- The muscle of a soft finger: sealed oil pouches that swell on one side when electrodes squeeze the other.
- Datum: mid-plane of the finger's 3 mm flexible backbone; x outward, y across.
- Backbone: 55 mm of bending length. It can hold the part's edge out to x = 3.1.
- Electrodes: carbon layers on both faces, from x = 5 to 15.5 and 21 mm wide, at up to 7 kV. One pole's contact lies on top of the stack's root end, from the -y side in to y = -8.35. Air paths between the poles must be 13 mm or more at the stack's ends.
- Elastic bands run at y = ±14.2 on both sides.
- Motion: 74° of finger bend, so the stack's length grows by 27 mm at x = 21.
- Oil pressure: 0.16 bar on a 20 mm berry, about 0.3 bar with the finger wide open.
- Dry laboratory, 15 to 30 °C. 20 a year.

Voltage acts across whatever lies between the electrodes, so the film must be thin: two plies of 15 µm heat-sealable PET. At 7 kV that means 233 V/µm, a hard duty that needs testing.

I divide the 55 mm into 22 pouches at 2.5 mm pitch, each of which then grows by only 1.2 mm at x = 21. All are welded and cut in one length, then folded back and forth. Like faces meet in every fold, so neighbours touch at equal voltage.

Each pouch is 22.5 × 23 mm inside its welds. The electrodes cover the inner part, and the 11 mm outside them take the oil. The folds end at y = 14, just inside the bands. The outer edge widens from x = 28 to 31 on one side, where the pouches are filled. A dry leaf at each end lengthens the air path between the poles.

The model, in FreeCAD:

```python
"""Pouch strip. Two films, welded flat round 22 closed pouches and drawn as one piece"""

import math
import FreeCAD as App
import Part
from FreeCAD import Vector

ROOT_FREE = 1.3
POUCHES, POUCH_PITCH = 22, 2.5
ROOT_LEAN, FINGER_BEND = -2.25, 15  # degrees inward while it holds the berry
FILM_T = 0.015
SKIRT_X, FILM_X, PORT_X = 0.5, 28, 31  # the skirt's straight edge is buried in the backbone from end to end
PORT_Y = (2, 6)
FOLD_Y, FOLD_R = 13.2, 0.75  # a fold is two quarter turns and a web, which widens outward with the finger's bow
END_LEAF_Y = 5  # a dry leaf is folded over each end, so that the way through air from pole to pole is 13 mm or more
WELD_X = (4, 26.5)
WELD_W = 23
OIL_X, OIL_RAMP = (14, WELD_X[1]), (2.3, 3.3)  # what the electrodes leave open while the berry is held
ZIP_ANGLE = 25
SHOULDER_R = 2
INK_T = 0.015
BEND_R = POUCHES * POUCH_PITCH / math.radians(FINGER_BEND)
FAN = POUCH_PITCH / 2 / BEND_R
CROWN_X = OIL_X[1] - OIL_RAMP[0]


def station(s):
    """The backbone's cross-section s pouches from the root; z points to the root."""
    lean = App.Placement(Vector(0, 0, -ROOT_FREE), App.Rotation(Vector(0, 1, 0), ROOT_LEAN))
    bend = App.Placement(Vector(-BEND_R, 0, 0), App.Rotation(Vector(0, 1, 0), FINGER_BEND * s / POUCHES))
    return lean * bend * App.Placement(Vector(BEND_R, 0, 0), App.Rotation())


def placed(shape, s):
    return shape.transformed(station(s).toMatrix())


LEAVES = [k + 0.5 for k in range(POUCHES)]


def line(start, end):
    return Part.LineSegment(start, end).toShape()


def tangent_arc(start, end, tangent):
    """An arc that leaves start along tangent and stops at end."""
    chord = end - start
    to_middle = chord / chord.Length + tangent / tangent.Length
    middle = start + to_middle * (chord.Length / to_middle.dot(to_middle))
    return Part.Arc(start, middle, end).toShape()


def pillow(base):
    """A pouch's oil, its halves on the planes z = base and -base, pressed flat by its neighbours: the electrodes have zipped the rest shut."""
    height, slope = POUCH_PITCH / 2 - FILM_T - INK_T - 0.005, math.tan(math.radians(ZIP_ANGLE))
    y = WELD_W / 2
    shoulder, crown = [Vector(x, -y, base + height + FAN * x) for x in ((height + slope * OIL_X[0]) / (slope - FAN), CROWN_X)]
    inner, outer = [Vector(x, -y, base) for x in OIL_X]

    # the shoulder is rounded in the profile
    rise, run = Vector(1, 0, slope), Vector(1, 0, FAN)
    setback = SHOULDER_R * math.tan((math.radians(ZIP_ANGLE) - math.atan(FAN)) / 2)
    round_start = shoulder - rise * (setback / rise.Length)
    round_end = shoulder + run * (setback / run.Length)
    profile = Part.Wire([
        line(inner, round_start),
        tangent_arc(round_start, round_end, rise),
        line(round_end, crown),
        tangent_arc(crown, outer, run),
        line(outer, inner),
    ])
    lengthwise = Part.Face(profile).extrude(Vector(0, WELD_W, 0))

    top, flat = crown.z + 0.1, WELD_W / 2 - OIL_RAMP[1]
    profile = Part.Wire([
        line(Vector(0, -flat, top), Vector(0, flat, top)),
        tangent_arc(Vector(0, flat, top), Vector(0, y, base), Vector(0, 1, 0)),
        line(Vector(0, y, base), Vector(0, -y, base)),
        tangent_arc(Vector(0, -flat, top), Vector(0, -y, base), Vector(0, -1, 0)),
    ])
    crosswise = Part.Face(profile).extrude(Vector(PORT_X, 0, 0))

    half = lengthwise.common(crosswise)
    return half.fuse(half.mirror(Vector(0, 0, 0), Vector(0, 0, 1)))


def leaf_outline():
    points = [(SKIRT_X, -FOLD_Y), (FILM_X, -FOLD_Y), (FILM_X, PORT_Y[0]), (PORT_X, PORT_Y[1]), (PORT_X, FOLD_Y), (SKIRT_X, FOLD_Y)]
    return Part.Face(Part.makePolygon([Vector(x, y, -FILM_T) for x, y in points + points[:1]]))


def fold_side(s):
    """The side of the fold that follows the leaf at s."""
    return 1 if s % 2 == 0.5 else -1


def fold_radius(s0, s1):
    return (s1 - s0) * FOLD_R


def fold(s0, s1, depth):
    """Half a turn from the leaf at s0 to the leaf at s1."""
    side, radius = fold_side(s0), fold_radius(s0, s1)
    y = side * FOLD_Y
    corners = [
        Vector(depth[0], y, -FILM_T),
        Vector(depth[1], y, -FILM_T),
        Vector(depth[1], y, FILM_T),
        Vector(depth[0], y, FILM_T),
    ]
    section = Part.Face(Part.makePolygon(corners + corners[:1]))
    turns = []
    for s, way in ((s0, 1), (s1, -1)):
        turn = section.revolve(Vector(0, y, -way * radius), Vector(-side * way, 0, 0), 90)
        turns.append(placed(turn, s))

    web_y = side * (FOLD_Y + radius) - FILM_T
    corners = [station(s0).multVec(Vector(x, web_y, -radius)) for x in depth[::-1]]
    corners += [station(s1).multVec(Vector(x, web_y, radius)) for x in depth]
    web = Part.Face(Part.makePolygon(corners + corners[:1])).extrude(Vector(0, 2 * FILM_T, 0))
    return web.multiFuse(turns)


def folded_film(leaf, edges):
    """The leaves, a dry one at each end, and the folds; edges: how deep the film reaches on each side."""
    stops = [0, *LEAVES, POUCHES]
    end_leaf = Part.makeBox(edges[-1] - SKIRT_X, END_LEAF_Y + FOLD_Y, 2 * FILM_T, Vector(SKIRT_X, -FOLD_Y, -FILM_T))
    parts = [placed(leaf, s) for s in LEAVES]
    parts += [placed(end_leaf, s) for s in (0, POUCHES)]
    parts += [fold(s0, s1, (SKIRT_X, edges[fold_side(s0)])) for s0, s1 in zip(stops, stops[1:])]
    return parts[0].multiFuse(parts[1:]).removeSplitter()


leaf = leaf_outline().extrude(Vector(0, 0, 2 * FILM_T)).fuse(pillow(FILM_T))
film = folded_film(leaf, {-1: FILM_X, 1: PORT_X})

# the room for the oil
oil = pillow(0)
result = film.cut([placed(oil, s) for s in LEAVES])
Part.show(result)
```
